- Task: ties a sliding carriage to one run of an endless toothed belt that is already fitted and tight.
- Belt: 2 mm pitch, 6 mm wide, teeth 0.7 mm high and 1.24 mm wide at the root, pointing up. Datum: the surface between the teeth, at mid width.
- Carriage: a rib backs the belt 0.63 mm below the datum. An upright face stands 3.3 mm ahead of mid width; through it come two M3 screws, 9 mm apart and 4.2 mm above the datum, which reach 4.8 mm past that face.
- Room: the other run's teeth are 11.5 mm above the datum; a wall is 10.8 mm behind the carriage's face.
- End stops: two rubber buffers, 416 mm apart face to face, meet this part and must leave 400 mm of travel.
- Pull: 26 N in normal use, 50 N at peak, both ways.
- Clean, dry space; 400 a year.

An endless belt has no ends to clamp, so I trap its teeth between this comb and the carriage's rib. The buffers' spacing sets the length: 416 - 400 = 16 mm, which holds seven grooves at 2 mm pitch. At 50 N each tooth takes 7 N.

The grooves are 1.3 mm wide and 0.8 mm deep, just over the tooth. They are open toward the carriage. The comb passes over the tight belt from that side and is lowered onto its teeth. At the other end each stops 0.8 mm short of the edge, and that wall keeps the belt from creeping out; the carriage's face closes the open side.

The body is milled 6061, 7.94 mm wide and 8 mm high, which leaves 3.5 mm to the other run's teeth. Two M3 threads run through its width, with 1.9 mm of metal between thread and groove. The narrow grooves need a small end mill, so their corners are rounded.

The part in CadQuery (millimetres):

```python
"""Belt comb, drawn upside down: z = 0 is the surface between the belt's teeth, and the body hangs below it.

The carriage's face is at -y, and y = 0 lies 0.67 behind the belt's mid width.
"""

import cadquery as cq

BLOCK = 7.94
BELT_PITCH = 2
BELT_TOOTH = 0.7
COMB_L, COMB_H, COMB_SCREW, COMB_PITCH, COMB_GROOVES = 16, 8, 4.2, 9, 7
COMB_GROOVE = (1.3, BELT_TOOTH + 0.1)
COMB_KEEPER = 0.8


def pair(u, v):
    return [(-u, v), (u, v)]


wide = BLOCK

width, deep = COMB_GROOVE
grooves = (
    cq.Workplane("XY")
    .center(0, -COMB_KEEPER - 1)
    .rarray(BELT_PITCH, 1, COMB_GROOVES, 1)
    .rect(width, wide + 2)
    .extrude(-deep)
    .edges("|Z")
    .fillet(0.6)
)
screws = (
    cq.Workplane("XZ")
    .pushPoints(pair(COMB_PITCH / 2, -COMB_SCREW))
    .circle(3 / 2)
    .extrude(wide, both=True)
)

# traps seven teeth of the belt; the grooves' blind ends keep them from slipping out
comb = (
    cq.Workplane("XY")
    .box(COMB_L, wide, COMB_H)
    .translate((0, 0, -COMB_H / 2))
    .cut(grooves)
    .cut(screws)
)

result = comb
```
